This plate joins the neutral side of a 200 A indoor panelboard: one incoming cable lug and two terminal bars for the branch wires. We build 12,000 a year, with one in each.

Take the midpoint between its two insulating posts as the datum, x to the right and z up. The posts stand at x ±61 mm and take a screw each. The terminal bars are 214 mm long and 10 mm wide, centred at z ±18, with M5 screws at x ±100. The lower one sits on a spacer bar of the same plan.

The lug stands at x 128 on a single M5 screw. Its foot is 20 mm along x and 17 mm along z. Its cable screw is tightened to 20 N m, and the lug must not turn. Up to 200 A arrives there. Bare neutral metal must stay 12.7 mm from earthed steel.

The plate has to carry 200 A and hold a lug against 20 N m on one screw. Aluminium 6101-T6 conducts well and costs less than copper; tin keeps the bolted joints from oxidising.

The section is 50 x 4 mm, so 200 A / 200 mm² = 1.0 A/mm². At a pair of 5.5 mm screw holes 156 mm² is left, which makes 1.3 A/mm². The 50 mm width also takes both bars, whose outer edges lie at z ±23. The plate runs from x -110, just past the bars, to x 153, which leaves room for the lug beside them.

Four 6 mm pegs, half-sheared 1.6 mm out of the plate, flank the lug with 0.2 mm to spare. Two of them take the torque: 20,000 N mm / 14.4 mm = 1390 N each, or 49 MPa over a peg's 28 mm². The progressive die that pierces and parts the plate also forms them.

The model, in build123d:

```python
"""Neutral plate. Four half-sheared pegs keep the feeder lug from turning."""

from build123d import *

CUT, SIDES = Mode.SUBTRACT, (-1, 1)
CLEAR_M5 = 5.5
STUD_X = 61
NEUTRAL_W = 50
NEUTRAL_T = 4
NEUTRAL_TIER, NEUTRAL_LUG_X = 18, 128
FEEDER_LUG_W = 20
PEG_SHEAR_D, PEG_SHEAR_H = 6, 1.6
LUG_PEGS = [(NEUTRAL_LUG_X + s * ((FEEDER_LUG_W + PEG_SHEAR_D) / 2 + 0.2), z) for s in SIDES for z in (-7.2, 7.2)]
TERMINAL_PITCH = 9
NEUTRAL_WAYS = 21


def front(y):
    """Sketch plane of x and z; it extrudes toward -y."""
    return Plane.XZ.offset(-y)


def rect(plane, x0, x1, y0, y1, radius=0):
    with BuildSketch(plane) as sketch, Locations(((x0 + x1) / 2, (y0 + y1) / 2)):
        if radius:
            RectangleRounded(abs(x1 - x0), abs(y1 - y0), radius)
        else:
            Rectangle(abs(x1 - x0), abs(y1 - y0))
    return sketch.sketch


def discs(plane, diameter, centres=((0, 0),)):
    with BuildSketch(plane) as sketch, Locations(*centres):
        Circle(diameter / 2)
    return sketch.sketch


def terminals(ways):
    return [(k - (ways - 1) / 2) * TERMINAL_PITCH for k in range(ways)]


def bar_fixings(ways):
    return [s * (terminals(ways)[-1] + 10) for s in SIDES]


with BuildPart() as plate:
    extrude(rect(front(0), -110, NEUTRAL_LUG_X + 25, -NEUTRAL_W / 2, NEUTRAL_W / 2, 3), -NEUTRAL_T)
    extrude(discs(front(0), CLEAR_M5, [(-STUD_X, 0), (STUD_X, 0), (NEUTRAL_LUG_X, 0)]), -NEUTRAL_T, mode=CUT)
    extrude(discs(front(0), CLEAR_M5, [(x, s * NEUTRAL_TIER) for x in bar_fixings(NEUTRAL_WAYS) for s in SIDES]), -NEUTRAL_T, mode=CUT)
    extrude(discs(front(0), PEG_SHEAR_D, LUG_PEGS), PEG_SHEAR_H)
    extrude(discs(front(NEUTRAL_T), PEG_SHEAR_D, LUG_PEGS), PEG_SHEAR_H, mode=CUT)

result = plate.part
```
